At the elbow of a palletizing robot, a link that never tilts passes the turntable's attitude on to the wrist, through one rod on each of two pins. Measured from the elbow axis and the arm's middle plane, it turns on a 40 mm journal with two 40 × 68 × 19 taper bearings centred 180 out, just beyond a fork ear that ends at 138, with a 50 × 68 × 8 seal on the inner side and a cap with a 76 spigot and four M5 on a 92 circle on the outer. The front rod's pin sits 268 ahead and 229 up on a face at 145 that looks inward, the rear rod's 260 back and 125 up on a face at 300 that looks outward; each pin has a 30 × 30 shank drawn in by an M10 screw, the rods load them with 4.5 and 6 kN in either direction, and 300 links are needed a year.

The two pins face opposite ways and lie 155 mm apart across the arm, so this can't be a flat plate. In ductile iron, sand-cast flat with one core in the hub, the web and all three bosses come in one piece.

The web is 22 thick, in the plane of the hub's middle, with a window where little load passes. The rear rod runs 27 beyond its face, so its 6 kN acts 147 from the web and bends it with about 0.9 kN m. A 20 mm rib climbs from the hub up the rear boss to take that.

The hub is 76 long, which leaves 4 mm to the fork ear. Between the bearings stands a shoulder whose ends are bored to 61, clear of their cages but still a seat for the outer rings. Both pin bosses are bored 31 deep from the pin's side and have room for the M10 head behind.

The part in FreeCAD (millimetres):

```python
"""Triangle."""

import math
import FreeCAD as App
import Part
from FreeCAD import Vector

LEVEL_UP, LEVEL_BACK = (268, 229), (-260, 125)  # the triangle's pins, from the elbow
DRAFT, STOCK, LEAD_IN = 1.5, 3, 0.5
EDGE_BREAK, CAST_BEVEL, CAST_ROUND = 0.5, 1.5, 2  # on a cut edge; what facing leaves of the bevel that is cast round a face; on an edge that stays as cast
CUP_FIT = 0.05
PITCH = {3: 0.5, 4: 0.7, 5: 0.8, 6: 1, 8: 1.25, 10: 1.5, 12: 1.75, 16: 2, 20: 2.5, 24: 3}
TAP_DRILL = {3: 2.5, 4: 3.3, 5: 4.2, 6: 5, 8: 6.8, 10: 8.5, 12: 10.2, 16: 14, 20: 17.5, 24: 21}
CLEAR = {3: 3.4, 4: 4.5, 5: 5.5, 6: 6.6, 8: 9, 10: 11, 12: 13.5, 16: 17.5, 20: 22, 24: 25}
HEAD_ROOM = {5: 10, 6: 11, 8: 15, 10: 18, 12: 20, 16: 26}
TOOLING = 6.6  # holes that hold a casting down on the machine


def polar(radius, angle):
    return radius * math.cos(math.radians(angle)), radius * math.sin(math.radians(angle))


def circle(diameter, count, start=0):
    return [polar(diameter / 2, start + 360 * k / count) for k in range(count)]


BEARING_OD, BEARING_WIDTH = 68, 19  # 32008, ISO 355
SEAL_WIDTH = 8  # ISO 6194
TRIANGLE_EYE = 38  # half the width of the link that holds the bearings
ABUTMENT, CAGE_ROOM = 61, 4  # the bore of the shoulder behind an outer ring, and its depth: Da and Ca of the bearing
CAP_THICK, CAP_SPIGOT_D, CAP_SCREW, CAP_SCREW_LENGTH, CAP_PCD, CAP_COUNT = 8, 76, 5, 16, 92, 4
CAP_SPIGOT = 2
LINK_SHANK = 30
LINK_SEAT = 30
LINK_SCREW = 10
LINK_GRIP = 46
SIDE_ROD_FACE = 300
TRIANGLE_MID, TRIANGLE_THICK, TRIANGLE_HUB, BOSS_R, UPPER_ROD_FACE, BOSS_BACK = 180, 22, 60, 42, 145, 200
TRIANGLE_RIB = (20, [(40, 146), (100, 146), (262, 168), (262, 286), (250, 286), (100, 214), (40, 214)])  # to the rear pin: width, side view
TRIANGLE_TOOLING = [(-196, 126), (190, 200), (66, 60)]
SLOPE, BOTH = math.tan(math.radians(DRAFT)), (-1, 1)


def inward(place, depth):
    """The place (x, y, z, out) that lies depth below a face; out is 1 for a face that looks up, -1 for down."""
    x, y, z, out = place
    return x, y, z - out * depth, out


def polygon(points):
    return Part.Face(Part.makePolygon(points + points[:1]))


def turned(place, *outline):
    """A solid of revolution about Z from (radius, height) corners, with heights measured out of the face at place."""
    x, y, z, out = place
    profile = polygon([Vector(x + r, y, z + out * h) for r, h in outline])
    return profile.revolve(Vector(x, y, z), Vector(0, 0, 1), 360)


def faced(place, d, high=8):
    """A round face, cleared of what stands up to high above it."""
    return turned(place, (0, 0), (d / 2, 0), (d / 2, high), (0, high))


def bored(place, d, depth):
    return turned(place, (0, 0.5), (d / 2, 0.5), (d / 2, -depth), (0, -depth))


def seat(place, d, depth):
    """A finished bore, IT7, with a lead-in."""
    r = d / 2
    return turned(place, (0, 0), (r + LEAD_IN, 0), (r, -LEAD_IN), (r, -depth), (0, -depth))


def point_length(d):
    return d / 2 / math.tan(math.radians(59))


def drilled(place, d, depth, mouth=0):
    """A drilled hole; a countersink of diameter mouth breaks its rim."""
    r = d / 2
    rim = [(0, 1.5), (mouth / 2 + 1.5, 1.5), (r, r - mouth / 2)] if mouth else [(0, 0.5), (r, 0.5)]
    return turned(place, *rim, (r, -depth), (0, -depth - point_length(d)))


def tapped(place, d, depth):
    core, floor = TAP_DRILL[d] / 2, -depth - 3 * PITCH[d]
    return turned(place, (0, 0.5), (d / 2, 0.5), (d / 2, -depth), (core, -depth), (core, floor), (0, floor - point_length(2 * core)))


def deburred(place, d):
    """A countersink breaks the rim of a hole that comes out at this face."""
    return drilled(place, round(0.75 * d), 3, d + 2 * EDGE_BREAK)


def shape(outline, z, grow=0):
    """A convex wire at height z from (x, y) corners, grown by an offset; a third number rounds that corner."""
    points = [Vector(p[0], p[1], z) for p in outline]
    corners = []
    for i, p in enumerate(points):
        u = (points[i - 1] - p).normalize()
        v = (points[(i + 1) % len(points)] - p).normalize()
        half, middle = u.getAngle(v) / 2, (u + v).normalize()
        radius = outline[i][2] + grow if len(outline[i]) > 2 else 0
        tip = p - middle * (grow / math.sin(half))
        reach = radius / math.tan(half)
        corners.append((tip + u * reach, tip + middle * (radius / math.sin(half) - radius), tip + v * reach, radius))
    edges = []
    for i, (start, middle, end, radius) in enumerate(corners):
        if radius:
            edges.append(Part.Arc(start, middle, end).toShape())
        edges.append(Part.LineSegment(end, corners[(i + 1) % len(corners)][0]).toShape())
    return Part.Wire(edges)


def slab(outline, half, slope=SLOPE):
    """An outline drawn out by half to both sides of the parting, and drafted away from it."""
    return Part.makeLoft([shape(outline, TRIANGLE_MID - half, -half * slope), shape(outline, TRIANGLE_MID),
                          shape(outline, TRIANGLE_MID + half, -half * slope)], True, True)


def barrel(x, y, r, z0, z1, edge=4, bevels=()):
    """A round boss along Z, r at its thinner end, drafted away from the parting. Its ends are rounded; those that are faced (-1, 1) have a bevel."""
    parting = TRIANGLE_MID
    far, bevel = max(abs(z0 - parting), abs(z1 - parting)), STOCK + CAST_BEVEL

    def wide(z):
        return r + (far - abs(z - parting)) * SLOPE

    low = [(wide(z0) - bevel, z0), (wide(z0 + bevel), z0 + bevel)] if -1 in bevels else [(wide(z0), z0)]
    high = [(wide(z1 - bevel), z1 - bevel), (wide(z1) - bevel, z1)] if 1 in bevels else [(wide(z1), z1)]
    body = turned((x, y, 0, 1), (0, z0), *low, (wide(parting), parting), *high, (0, z1))
    ends = [z for z, way in ((z0, -1), (z1, 1)) if way not in bevels]
    rims = [e for e in body.Edges if any(abs(e.CenterOfMass.z - z) < 0.01 for z in ends)]
    return body.makeFillet(edge, rims) if rims else body


def eye_cuts(x, y, z):
    """An eye with a bearing and a seal at each end, and a shoulder between the outer rings that leaves their cages free and a lip to draw them out by."""
    cuts = []
    for out in (1, -1):
        face, depth = (x, y, z + out * TRIANGLE_EYE, out), SEAL_WIDTH + 3 + BEARING_WIDTH
        cuts += [faced(face, 2 * BEARING_OD + 10), seat(face, BEARING_OD - CUP_FIT, depth),
                 bored(inward(face, depth), ABUTMENT, CAGE_ROOM)]
    return cuts


def boss_cuts(face, length, grip=LINK_GRIP):
    """A boss that carries an overhung pin, drawn in by a screw from behind, whose head bears at grip."""
    x, y, z, out = face
    back = (x, y, z - out * length, -out)
    return [faced(face, 2 * BOSS_R + 10), seat(face, LINK_SHANK, LINK_SEAT + 1),
            drilled(inward(face, LINK_SEAT + 1), CLEAR[LINK_SCREW], grip - LINK_SEAT + 2),
            bored(back, HEAD_ROOM[LINK_SCREW], length - grip)]


def triangle_casting():
    (ux, uy), (bx, by), half = LEVEL_UP, LEVEL_BACK, TRIANGLE_THICK / 2

    def at_faces(edge):
        return abs(abs(edge.CenterOfMass.z - TRIANGLE_MID) - half) < 0.01

    web = slab([(30, -42), (ux + 20, uy - 28), (ux - 12, uy + 34), (bx - 8, by + 34), (bx - 14, by - 32), (-22, -48)], half)
    web = web.makeFillet(5, [e for e in web.Edges if at_faces(e)])
    window = slab([(70, 142, 10), (-170, 112, 10), (-10, 62, 60)], 60, -SLOPE)
    web = web.cut(window)
    web = web.makeFillet(CAST_ROUND, [e for e in web.Edges if at_faces(e) and window.BoundBox.isInside(e.BoundBox)])

    wide, view = TRIANGLE_RIB
    section = [(z, wide / 2 - abs(z - TRIANGLE_MID) * SLOPE) for z in (140, TRIANGLE_MID, 290)]
    rib = polygon([Vector(30, y, z) for z, y in section] + [Vector(30, -y, z) for z, y in reversed(section)]).extrude(Vector(240, 0, 0))
    rib = rib.common(polygon([Vector(x, -wide, z) for x, z in view]).extrude(Vector(0, 2 * wide, 0)))
    crests = [e for e in rib.Edges if abs(e.CenterOfMass.y) > wide / 4 and abs(e.CenterOfMass.z - TRIANGLE_MID) > 0.01]
    rib = rib.makeFillet(CAST_ROUND, crests)
    rib.rotate(Vector(0, 0, 0), Vector(0, 0, 1), math.degrees(math.atan2(by, bx)))

    hub = TRIANGLE_EYE + STOCK
    casting = web
    for body in (rib,
                 barrel(0, 0, TRIANGLE_HUB, TRIANGLE_MID - hub, TRIANGLE_MID + hub, bevels=BOTH),
                 barrel(ux, uy, BOSS_R, UPPER_ROD_FACE - STOCK, BOSS_BACK, bevels=[-1]),
                 barrel(bx, by, BOSS_R - 3, TRIANGLE_MID - half - 3, SIDE_ROD_FACE + STOCK, bevels=[1])):
        casting = casting.fuse(body).removeSplitter()
    # The cored hole of the eye: straight, with stock on both bearing seats and on the shoulder between them.
    core = min(BEARING_OD / 2 - STOCK, BEARING_OD / 2 - 5)
    reach = TRIANGLE_EYE + 20
    return casting.cut(Part.makeCylinder(core, 2 * reach, Vector(0, 0, TRIANGLE_MID - reach)))


TRIANGLE_FACE = (0, 0, TRIANGLE_MID + TRIANGLE_EYE, 1)
TRIANGLE_CUTS = [*eye_cuts(0, 0, TRIANGLE_MID),
                 *[tapped((x, y, TRIANGLE_MID + TRIANGLE_EYE, 1), CAP_SCREW, CAP_SCREW_LENGTH - CAP_THICK + 3)
                   for x, y in circle(CAP_PCD, CAP_COUNT, 90)],
                 bored(TRIANGLE_FACE, CAP_SPIGOT_D, CAP_SPIGOT + 0.5),
                 *boss_cuts((*LEVEL_UP, UPPER_ROD_FACE, -1), BOSS_BACK - UPPER_ROD_FACE),
                 *boss_cuts((*LEVEL_BACK, SIDE_ROD_FACE, 1), SIDE_ROD_FACE - TRIANGLE_MID + TRIANGLE_THICK / 2 + 3),
                 *[drilled((x, y, TRIANGLE_MID + TRIANGLE_THICK / 2, 1), TOOLING, TRIANGLE_THICK + 1, TOOLING + 2 * EDGE_BREAK)
                   for x, y in TRIANGLE_TOOLING],
                 deburred((*LEVEL_UP, BOSS_BACK, 1), HEAD_ROOM[LINK_SCREW])]

triangle = triangle_casting()
for room in TRIANGLE_CUTS:
    triangle = triangle.cut(room)

result = triangle.removeSplitter()
Part.show(result)
```
